A control rope on an arm prosthesis runs in a wound steel conduit. Where the conduit ends on the socket, something must take its thrust and still follow the rope's direction.

Requirements, measured from the swivel axis and the part's underside:
- It swivels on a 5.0 mm boss, 2.1 mm high, under a 7 mm washer.
- The 4 mm conduit screws into an M4 thread. It arrives over the swivel's screw head, whose top is 4.3 mm above the underside.
- The conduit's end lies 4.5 mm above the underside, at least 15 mm from the axis.
- The 1.6 mm rope runs on outward and must not chafe.
- Thrust equals the rope's pull: 300 N at worst.
- It is worn daily, in sweat and rain.
- Quantity: 300 a year, two per arm.

The conduit enters the barrel from the swivel's side, so its thrust pulls the part away from the axis. The part then lines itself up with the rope.

The thrust runs 3.5 mm above the middle of the 2 mm plate. Beside the 5.2 mm bore, 4.8 mm of width remains: 300 × 3.5 / (4.8 × 2² / 6) = 330 MPa in bending, plus 31 MPa in tension. Soft austenitic stainless would bend, so it is 420, hardened and tempered.

Plate and barrel are milled in one piece from above and faced below, so no weld lies in the load path. The barrel is 6 mm wide and runs from 16 to 28 mm. That holds 6 mm of M4 thread with its run-out, then a 2.2 mm rope hole, flared at its mouth to spare the rope.

CAD program (CadQuery, mm):

```python
"""Anchor retainer. Swivels on the socket; a conduit screws into its barrel, which takes the thrust."""

import math
import cadquery as cq


def polar(radius, angle, about=(0, 0)):
    return about[0] + radius * math.cos(math.radians(angle)), about[1] + radius * math.sin(math.radians(angle))


def bearing(a, b):
    return math.degrees(math.atan2(b[1] - a[1], b[0] - a[0]))


def acos(value):
    return math.degrees(math.acos(value))


TAP_DRILL = {3: 2.5, 4: 3.3, 12: 10.5}
TAP_RUN_OUT = 1.5
ROPE_HOLE, ROPE_FLARE, CONDUIT_THREAD = 2.2, 0.6, 6  # the wound steel conduit screws into an M4 thread at each end
RETAINER_T = 2
RETAINER_EYE = 10
RETAINER_CLIP = (16, 28)
RETAINER_BORE = 5.2
BARREL_D, BARREL_Z = 6, 4.5


def tapped(d, depth):
    """A blind tapped hole that goes down from z = 0, with the tap drill's run-out and point."""
    pilot, end = TAP_DRILL[d] / 2, -depth - TAP_RUN_OUT
    corners = [(0, 0.5), (d / 2, 0.5), (d / 2, -depth), (pilot, -depth), (pilot, end), (0, end - 0.6 * pilot)]
    return cq.Workplane("XZ").polyline(corners).close().revolve(360, (0, 0, 0), (0, 1, 0))


def anchor_outline():
    eye, corner = RETAINER_EYE / 2, (RETAINER_CLIP[1], -BARREL_D / 2)
    x, y = polar(eye, bearing((0, 0), corner) - acos(eye / math.hypot(*corner)))
    return (
        cq.Workplane("XY")
        .moveTo(x, y)
        .lineTo(*corner)
        .lineTo(corner[0], -corner[1])
        .lineTo(x, -y)
        .threePointArc((-eye, 0), (x, y))
        .close()
    )


barrel = (
    cq.Workplane("YZ", origin=(RETAINER_CLIP[0], 0, 0))
    .moveTo(-BARREL_D / 2, 0)
    .lineTo(BARREL_D / 2, 0)
    .lineTo(BARREL_D / 2, BARREL_Z)
    .threePointArc((0, BARREL_Z + BARREL_D / 2), (-BARREL_D / 2, BARREL_Z))
    .close()
    .extrude(RETAINER_CLIP[1] - RETAINER_CLIP[0])
)

thread = (
    tapped(4, CONDUIT_THREAD)
    .rotate((0, 0, 0), (0, 1, 0), -90)
    .translate((RETAINER_CLIP[0], 0, BARREL_Z))
)

anchor = (
    anchor_outline()
    .moveTo(0, 0)
    .circle(RETAINER_BORE / 2)
    .extrude(RETAINER_T)
    .union(barrel)
    .cut(thread)
    .copyWorkplane(cq.Workplane("YZ", origin=(RETAINER_CLIP[1], 0, BARREL_Z)))
    .cskHole(ROPE_HOLE, ROPE_HOLE + 2 * ROPE_FLARE, 90, depth=RETAINER_CLIP[1] - RETAINER_CLIP[0])
)

result = anchor
```
